A drone's camera head, about 22 g, hangs from a small plate. Four of these mounts stand between that plate and the floor below it, and keep the rotors' shake out of the picture.

- Floor and plate are each 1.2 mm thick, with 4.6 mm holes in line. The gap between them is 6 mm.
- The mounts stand as close as 10.4 mm, centre to centre.
- The rotors shake at 138 Hz in hover. The head should bounce below 50 Hz.
- The head's weight presses the mounts together and may sink them by 0.5 mm at most.
- They are fitted by hand without tools or glue, and must stay in during hard landings.
- Outdoors, summer and winter.
- Needed: 200,000 a year.

To bounce below 50 Hz, 22 g on four mounts needs less than 0.54 N/mm each. A solid rubber post this short would be far stiffer, so the mount is a hollow ball: 8.6 mm across with a 0.55 mm wall. Its stiffness is estimated at 0.4 N/mm, to be tested. That gives √(1,600/0.022)/2π = 43 Hz and a sag of 0.05 N / 0.4 = 0.13 mm.

Silicone stays soft in the cold. The ball is pressed round a core pin and blown off it through the open ends.

Each end has a 4.6 mm neck, as long as the sheet is thick, and a 6.2 mm flange beyond it. The flange tapers, so it can be pulled through the hole and then holds. A small shoulder beside the neck carries the load on the sheet. Neighbouring balls keep 1.8 mm between them.

The model, in CadQuery:

```python
"""Damper. Hollow ball about its middle. Its necks button into the floor and the plate"""

import cadquery as cq

WALL = 1.2
GAP = 0.2  # the flange's tip stands out this far beyond the neck, all round
FIT = 0.1  # the neck's wall is this much thicker than the ball's
DAMPER_D, DAMPER_H, DAMPER_WALL, DAMPER_NECK, DAMPER_FLANGE = 8.6, 6, 0.55, 4.6, (6.2, 1)
SIDES = (1, -1)  # upper and lower end

(flange_d, flange_h), h, neck, belly = DAMPER_FLANGE, DAMPER_H / 2, DAMPER_NECK / 2, DAMPER_D / 2
bore, foot, top = neck - DAMPER_WALL - FIT, neck + 0.5, h + WALL + flange_h
upper, lower = [
    [(foot, s * (h - 0.45)), (foot, s * h), (neck, s * h), (neck, s * (h + WALL)), (flange_d / 2, s * (h + WALL)), (flange_d / 2, s * (top - 0.45)),
     (neck + GAP, s * top), (bore, s * top), (bore, s * (h - 0.6))]
    for s in SIDES
]
damper = (
    cq.Workplane("XZ")
    .polyline(upper)
    .threePointArc((belly - DAMPER_WALL, 0), (bore, 0.6 - h))
    .polyline(lower[::-1])
    .threePointArc((belly, 0), (foot, h - 0.45))
    .close()
    .revolve(360, (0, 0, 0), (0, 1, 0))
)

result = damper
```
